A 200 kg switchgear breaker is steadied in its cell by a roller on each side, and each roller needs a stud to turn on. All distances are from the outer face of the side plate, which is 6 thick with a 12.2 hole. The roller is 25 wide, starts 3.5 out, and has bronze bushes with a 16 bore. In the gap on the left side a 3 mm lever swings on the same stud, with a 16.2 hole; on the right there is a loose washer. One roller may take 1.2 kN. The stud is fitted from outside and must stay tight through jolts. We need 600 a year.

I make it a shouldered stud: a journal outside the plate, an M12 end through it for a lock nut, and a head to keep the roller on. The journal is 15.95 for the 16 bushes and 28.8 long, so lever and roller together have 28.8 - 3 - 25 = 0.8 of end play however hard the nut is pulled up.

The weak place is the 9.5 undercut behind the shoulder. The load acts 16 out, so 1200 x 16 / 84 mm³ = 228 MPa. Mild steel would be at its yield there; C45 has about half as much again. The nut's pull loads the neck too. Tighten it to 25 N m above the lock nut's own drag: that pulls with some 10 kN, or 10000 / 71 mm² = 141 MPa. About 6 kN is enough to keep the shoulder seated under the roller's load, and the plate then takes most of the bending. The 80 N m usual for an M12 bolt of class 8.8 would stretch the neck past its yield.

It is turned from 24 mm bar in one holding. The head is 5 thick, with two flats milled 19 apart to hold it while the nut is tightened. The thread's end is chamfered, and the stud is zinc plated.

The part in build123d (millimetres):

```python
"""Roller stud."""

from build123d import *

SIDES = (-1, 1)
RUN = 0.05
END_PLAY = 0.3
AXLE_D = 16
ROLLER_W = 25
ROLLER_GAP = 3.5
ON_BASE = (Align.CENTER, Align.CENTER, Align.MIN)


def profile(plane, corners, eyes=(), holes=(), blends=()):
    """A flat outline, with round eyes (u, v, diameter) added and holes cut; blends (u, v, radius) round the corners that the eyes leave."""
    with BuildSketch(plane) as sketch:
        Polygon(*[c[:2] for c in corners], align=None)
        for u, v, radius in (c for c in corners if len(c) == 3):
            fillet(sketch.vertices().sort_by_distance((u, v, 0))[0], radius)
        for rounds, mode in ((eyes, Mode.ADD), (holes, Mode.SUBTRACT)):
            for u, v, d in rounds:
                with Locations((u, v)):
                    Circle(d / 2, mode=mode)
        for u, v, radius in blends:
            fillet(sketch.vertices().sort_by_distance((u, v, 0))[0], radius)
    return sketch.sketch


def stepped(start, *steps, bore=0):
    """The half section of a turned piece along z: steps of (diameter, length) or (diameter, length, end diameter)."""
    z, corners = start, [(bore / 2, start)]
    for d, length, *end in steps:
        for corner in ((d / 2, z), ((end[0] if end else d) / 2, z + length)):
            if corner != corners[-1]:
                corners.append(corner)
        z += length
    return profile(Plane.XZ, corners + [(bore / 2, z)])


grip = ROLLER_GAP + ROLLER_W + END_PLAY

with BuildPart() as piece:
    revolve(stepped(-23, (10, 1, 12), (12, 18.5), (9.5, 3.5), (AXLE_D - RUN - 0.6, 0.3, AXLE_D - RUN), (AXLE_D - RUN, grip - 0.3), (24, 4.5), (24, 0.5, 23)), Axis.Z)
    with Locations(*[(s * 14.5, 0, grip) for s in SIDES]):
        Box(10, 24, 5, align=ON_BASE, mode=Mode.SUBTRACT)

result = piece.part
```
